Each arm of a 50 kg multirotor drone starts in a block between the two plates of its frame. We need 400 blocks a year. Datum: the block's centre, on the arm's axis, x outward, z up.

- Plates lie at z = ±26. Each has four M4 screws at x, y = ±21.5; three of the lower ones also carry a landing leg.
- The arm's tube is turned to 35 mm outside and is 32 mm inside. It enters from x = 39 and reaches x = -15. Its leads run on into the frame.
- An M5 screw comes down through the upper plate at the centre and enters a hole in the tube, to keep it from turning or leaving.
- A clamp ring, 38 mm bore and 12 mm wide, sits at x = 27 to 39 and must close the block on the tube.
- Load: 240 N upward, 598 mm out.
- The frame's walls leave 55 mm across the arm.
- Outdoor use; mass matters.

The load bends the joint by 240 N × 0.586 m = 141 N m about the middle of the tube's seat. Over a 54 mm seat the reaction forces act about 36 mm apart, so each is 3.9 kN. Spread on half the seat of a 35 mm tube, that is about 4 MPa, which 6061 takes easily.

I mill the block from solid, 54 × 54 × 52 mm behind its neck, and bore it to 35.1 mm. The neck outside is 37.95 mm and slit into four fingers, 12 mm long. The ring can close these thin fingers; it could not close the solid block. Behind the seat a 32 mm bore lets the leads through.

Most of the corners' metal must stay for the M4 threads, 11 mm deep from both ends. Between them I pocket both sides and leave about 3 mm round the bore. The pockets' 3.2 mm corner radii suit an ordinary end mill. The M5 thread breaks into the bore, so its screw reaches the tube.

The model, in build123d:

```python
"""Root block. A ring closes its four fingers on the arm's tube; a screw through the upper plate keeps the tube from turning or leaving."""

from build123d import *

X, Y, Z = Vector(1, 0, 0), Vector(0, 1, 0), Vector(0, 0, 1)
BOTH = (-1, 1)
CUT = Mode.SUBTRACT
PITCH = {3: 0.5, 4: 0.7, 5: 0.8, 6: 1.0}  # ISO metric coarse
LEAD_IN = 0.5


def mirrored(half):
    """A closed outline from its half on the +x side."""
    return [*half, *[(-x, y) for x, y in reversed(half)]]


def flipped(half):
    """A closed outline from its half on the +y side."""
    return [*half, *[(x, -y) for x, y in reversed(half)]]


def plain(at, along, d, depth, **more):
    return {"at": tuple(Vector(at)), "along": tuple(along), "d": d, "depth": depth, **more}


def tapped(at, along, size, depth, pitch=None):
    lead = pitch or PITCH[size]
    return plain(at, along, round(size - lead, 2), depth + 3 * lead, tap=size, tap_depth=depth, **({"pitch": pitch} if pitch else {}))


CORE_H = 52
BLOCK_W, BLOCK_SCREW = 54, 21.5
BLOCK_BORE = 35.1
NECK_D = 37.95
NECK_L = 12
NECK_SLIT = 2.5
BLOCK_SOCKET, BLOCK_WAY, BLOCK_SLITS = 54, 32, (45, 135, 225, 315)
BLOCK_POCKET_X, BLOCK_POCKET_R, BLOCK_POCKETS = 16, 3.2, [(-23, 23, 20.6), (15.5, 23, 14), (-23, -15.5, 14)]  # from z, to z, floor
BLOCK_WAIST = (-24, 24, 11)  # between the screws' ends the first pocket runs on: from x, to x, half its height


def rod(start, along, d, length, mode=Mode.ADD):
    with Locations(Plane(origin=start, z_dir=along)):
        Cylinder(d / 2, length, align=(Align.CENTER, Align.CENTER, Align.MIN), mode=mode)


def outline(points, radius=0):
    """A polygon with rounded corners."""
    area = sum(a[0] * b[1] - a[1] * b[0] for a, b in zip(points, [*points[1:], points[0]]))
    with BuildSketch() as plan:
        Polygon(*(points if area > 0 else points[::-1]), align=None)
        if radius:
            fillet(plan.vertices(), radius)
    return plan.sketch


def drill(holes):
    for hole in holes:
        rod(hole["at"], hole["along"], hole["d"], hole["depth"], CUT)
        if "tap" in hole:
            rod(hole["at"], hole["along"], hole["tap"], hole["tap_depth"], CUT)
        if "countersink" in hole:
            with Locations(Plane(origin=hole["at"], z_dir=hole["along"])):
                Cone(hole["countersink"] / 2, hole["d"] / 2, (hole["countersink"] - hole["d"]) / 2, align=(Align.CENTER, Align.CENTER, Align.MIN), mode=CUT)


def lead_in(at, along, d, size=LEAD_IN):
    """The chamfer at the mouth of a bore."""
    with Locations(Plane(origin=at, z_dir=along)):
        Cone(d / 2 + size, d / 2, size, align=(Align.CENTER, Align.CENTER, Align.MIN), mode=CUT)


BLOCK_MOUTH = BLOCK_W / 2 + NECK_L
BLOCK_HOLES = [tapped((s * BLOCK_SCREW, t * BLOCK_SCREW, u * CORE_H / 2), -u * Z, 4, 11) for u in BOTH for s in BOTH for t in BOTH]
BLOCK_HOLES.append(tapped((0, 0, CORE_H / 2), -Z, 5, 11))

with BuildPart() as block:
    Box(BLOCK_W, BLOCK_W, CORE_H)
    rod((BLOCK_W / 2, 0, 0), X, NECK_D, NECK_L)
    rod((BLOCK_MOUTH, 0, 0), -X, BLOCK_BORE, BLOCK_SOCKET, CUT)
    rod((BLOCK_MOUTH, 0, 0), -X, BLOCK_WAY, BLOCK_W + NECK_L, CUT)
    lead_in((BLOCK_MOUTH, 0, 0), -X, BLOCK_BORE)
    with BuildSketch(Plane.YZ.offset(BLOCK_W / 2)):
        with PolarLocations(NECK_D / 2, len(BLOCK_SLITS), BLOCK_SLITS[0]):
            Rectangle(NECK_L, NECK_SLIT)
    extrude(amount=NECK_L, mode=CUT)
    for s in BOTH:
        for low, high, floor in BLOCK_POCKETS:
            pocket = outline(mirrored([(BLOCK_POCKET_X, low), (BLOCK_POCKET_X, high)]), BLOCK_POCKET_R)
            extrude(Plane.XZ.offset(-s * floor) * pocket, BLOCK_W, dir=s * Y, mode=CUT)
        back, front, half = BLOCK_WAIST
        extrude(Plane.XZ.offset(-s * BLOCK_POCKETS[0][2]) * outline(flipped([(front, half), (back, half)]), BLOCK_POCKET_R), BLOCK_W, dir=s * Y, mode=CUT)
    drill(BLOCK_HOLES)

result = block.part
```
